The rover's bumper is a welded frame, and this is its lowest member: the first thing to meet a pallet or a wall.

Taking the bar's middle as zero, two posts rise from it and two stays run back to the chassis, all at 123 mm to either side. Posts and stays arrive already notched for a round 16 mm across, and are TIG welded on. The bar should guard at least 380 mm of the rover's width. Its ends get push-in plugs.

The hardest steady push is what the wheels can give before they slip, 830 N, and it may all land on one end. Keep it light. It lives near wet floors and is coated with the rest of the frame. Quantity: 80 a year.

The notches fix a round outside of 16 mm, so what is left to choose is length, wall and steel. A straight piece of tube, sawn square, does nearly all of the job. What it would lack is a vent for each post: the upper bars close the posts' tops, and the air shut in would blow through the last of the weld, or bubble the coating in the oven. So a 3 mm hole is drilled through the bar's top wall at 123 mm to either side, before welding. It lies under the post, and on the neutral axis of a push from the front, so it costs next to no strength.

It is 416 mm long, which covers the 380 mm asked for and leaves 208 − 123 = 85 mm beyond each stay. A push on the very end bends it there: 830 × 85 = 70,600 Nmm.

With a 2 mm wall the section has π/32 × (16⁴ − 12⁴)/16 = 275 mm³, so the stress is 257 MPa. Mild steel with a yield of 235 MPa would stay bent. S355 holds, with about a quarter in hand, and welds just as readily. A solid bar would be stronger but more than twice as heavy.

The ends stay open for the plugs. The tube is powder coated with the finished bumper.

CAD program (CadQuery, mm):

```python
"""Lower bar. x = 0 is one end; the bar's middle, from which the brief measures, is at x = 208. z is up."""

import cadquery as cq

BUMPER_D = 16
BUMPER_WALL = 2
BUMPER_X = 208
POST_X = 123  # from the bar's middle
VENT_D = 3

result = (
    cq.Workplane("YZ")
    .circle(BUMPER_D / 2)
    .circle(BUMPER_D / 2 - BUMPER_WALL)
    .extrude(2 * BUMPER_X)
)

# vents the post, through the top wall only
vents = (
    cq.Workplane("XY")
    .pushPoints([(BUMPER_X + side * POST_X, 0) for side in (-1, 1)])
    .circle(VENT_D / 2)
    .extrude(BUMPER_D)
)
result = result.cut(vents)
```
